The counterweight of a lift is a steel box that is filled on site, piece by piece, through its open back. Design the filling: nine equal pieces in a pile, 540 a year.

Datum: the midpoint between two upright M16 rods, which stand 300 mm apart and clamp the pile.
- The box leaves 255 mm to each side along the line of the rods, 66 mm to the front and 68 mm to the back.
- It is 525 mm high inside, but the rods end about 380 mm above its floor.
- The pile must weigh at least 150 kg.
- One fitter lifts each piece in by hand, so 25 kg at most.
- The lift may stop at nearly 1 g, and nothing may rattle.

The room decides the material. Filled to the top with concrete, the box would hold only about 85 kg. Steel reaches the weight with height to spare for the nuts.

I use 120 x 40 mm flat bar, sawn to 490 mm. One slab weighs 18.3 kg, and nine weigh 165 kg in a pile 360 mm high. That is under the lifting limit and leaves thread on the rods above the top slab.

The slab keeps 6 mm free in front, 8 mm behind and 10 mm at each side, so it goes in without catching on the box. Two 17.5 mm holes, 300 mm apart, take the rods, which clamp the pile solid.

Nothing here needs accuracy. The bar keeps its rolled faces; it is sawn, drilled and painted, in the cheapest grade, S235.

CAD program (OpenSCAD, mm):

```openscad
// Weight slab.

$fn = 96;

SLAB_L = 490;
SLAB_W = 120;
SLAB_T = 40;
SLAB_RODS = 300;
ROD_CLEARANCE = 17.5;  // M16
SIDES = [-1, 1];
eps = 0.01;

difference() {
    translate([-SLAB_L / 2, -SLAB_W / 2, 0])
        cube([SLAB_L, SLAB_W, SLAB_T]);

    // Clearance holes for the rods
    for (s = SIDES)
        translate([s * SLAB_RODS / 2, 0, -eps])
            cylinder(d = ROD_CLEARANCE, h = SLAB_T + 2 * eps);
}
```
